- This is the closed end of the air chamber that bends one digit of a rehabilitation glove. At x = 0 it runs on, without a joint, into the rest of the chamber.
- A collar at x = 0 and an end cap at x = 14.5 mm hold it. Both have eyes of 10.2 mm, entered sideways through an 8.6 mm throat.
- The collar's eye ends at x = 2.9. The cap's runs from 11.6 to 17.2, and opens into a room of 14.3 mm diameter that ends at 20.5.
- The glove's fabric lies 14 mm below the axis.
- Pressure: up to 130 kPa, 110 in use; vacuum 40 kPa. It must push with at least 15 N at 110 kPa, and also pull the cap back.
- Motion: up to 30° about a joint 25 mm below the axis, 100,000 times.
- Needed: 100,000 a year.

Bending 30° about a joint 25 mm away draws this length out by 13 mm, and only 8.7 mm lies free between the holders. Folds must supply the growth. I use four, 22 mm over the crests and 13 mm at the roots between them. Their mean radius of 8.75 mm gives 241 mm², or 26 N at 110 kPa. That is the air's push, and the folds pass all of it on only while they are shut. Drawn out by 13 mm, they pull back with about 8 N and leave 18 N, so the 15 N is met there too. The outermost flanks run on down to the necks, and the 12.6 mm rims of the eyes back them.

Folds of 18 mm over 10 mm would fit more snugly, but miss the 15 N by half: of the air's 17 N their pull of 9.3 N leaves 7.6 N at 30°, or 0.19 N·m on the 25 mm lever. The pull grows with the mean radius and falls with the cube of the depth, here 4.5 mm instead of 4: 9.3 × 8.75/7 × (4/4.5)³ = 8.2 N.

The wider crests stay 3 mm clear of the fabric, and as much of the next finger's chamber, about 25 mm away. Each bend takes over half as much air again, so the same pump closes the hand more slowly. Shut, the folds push with 31 N at 130 kPa instead of 20 N, and I ask the designers of the holders and their clips to allow for that.

A grade a fifth as stiff would bring the smaller folds' pull under 2 N, but they would no longer stay straight. Folds of stiffness k, drawn out to a length L of 21 mm, bow out sideways at a pressure of 2πk/L. With 0.15 N/mm that is 45 kPa; the folds I use have 0.63 N/mm, and reach about 190 kPa.

They are blown open at a 5 mm pitch and then set shut at 2 mm. Drawn out, they come back near their blown length instead of stretching all the way. The material is a plastomer, a very soft relative of LDPE, 0.45 mm thick, with rounded crests and roots because that is where it flexes.

The plain 10 mm necks snap through the throats and sit in the eyes with 0.1 mm of play all round. The end is blown as a closed knob, 14 mm across and 2.7 mm long. It can't pass the cap's eye, so vacuum pulls the cap back. Fold life still has to be proved on the bench, and the folds' 8 N pull measured there.

CAD program (CadQuery, mm):

```python
"""Bellows tip."""

import math
import cadquery as cq

PITCH = 14.5  # collar to collar along a bellows
LEAN = 4  # degrees that each group of folds leans back when the hand is drawn open
CREST_R, ROOT_R, CREST_WIDTH, FOLD_PITCH, FOLDS, NECK_R = 11, 6.5, 1.5, 2, 4, 5  # wide folds, whose air still outpushes their pull when they are drawn out
BELLOWS_WALL, CREST_ROUND, ROOT_WIDTH, ROOT_ROUND = 0.45, 0.73, 0.44, 0.2
ANCHOR_R, ANCHOR_X, KNOB_ENDS = 7, -1.9, (3.1, 5.8)  # a flanged air inlet at the chamber's other end and the knob in the cap take the vacuum's pull
SPIGOT_FLANGE = 1.5
BELLOWS_MOUTH = ANCHOR_X + SPIGOT_FLANGE / 2


def outline(corners):
    """A sketch through corners (x, y) or (x, y, radius)."""
    points = [c[:2] for c in corners]
    sketch = cq.Sketch().polygon(points + points[:1])
    for radius in dict.fromkeys(c[2] for c in corners if len(c) > 2):
        rounded = [c[:2] for c in corners if c[2:] == (radius,)]
        sketch = (
            sketch.reset()
            .vertices()
            .filter(lambda v: any(math.dist(p, (v.X, v.Y)) < 0.001 for p in rounded))
            .fillet(radius)
        )
    return sketch.reset()


def fold_profile(k, x, inset):
    """Fold k of a group; the outer flanks of the first and the last run down to the necks."""
    crest, root, high = CREST_WIDTH / 2 - inset, (FOLD_PITCH - ROOT_WIDTH) / 2 - inset, (CREST_R - inset, CREST_ROUND - inset)
    rear, front = (((NECK_R if k == end else ROOT_R) - inset, ROOT_ROUND + inset) for end in (0, FOLDS - 1))
    return [(x - root, *rear), (x - crest, *high), (x + crest, *high), (x + root, *front)]


def bellows_profile(inset=0):
    """From the neck over the last group of folds to the closed knob: the outside, or with inset the inside."""
    folds = [p for k in range(FOLDS) for p in fold_profile(k, PITCH / 2 + (k - (FOLDS - 1) / 2) * FOLD_PITCH, inset)]
    rear, front, rim = PITCH + KNOB_ENDS[0] + inset, PITCH + KNOB_ENDS[1] - inset, (ANCHOR_R - inset, 1 - inset)
    return [(BELLOWS_MOUTH, NECK_R - inset), *folds, (rear, NECK_R - inset, ROOT_ROUND + inset), (rear + 0.1, *rim), (front - 0.2, *rim), (front, 0)]


def make_bellows_tip():
    """The last group of the tube, from its holder on through the cap to the closed knob.
    The tube is cut into such lengths only in the drawing, on planes that lean by half of LEAN; it has no joints there"""
    tube = (
        cq.Workplane("XY")
        .placeSketch(outline(bellows_profile() + bellows_profile(BELLOWS_WALL)[::-1]))
        .revolve(360, (0, 0, 0), (1, 0, 0))
    )
    behind = cq.Workplane("YZ").circle(CREST_R).extrude(-PITCH).rotate((0, 0, 0), (0, 1, 0), LEAN / 2)
    return tube.cut(behind)


bellows_tip = make_bellows_tip()

result = bellows_tip
```
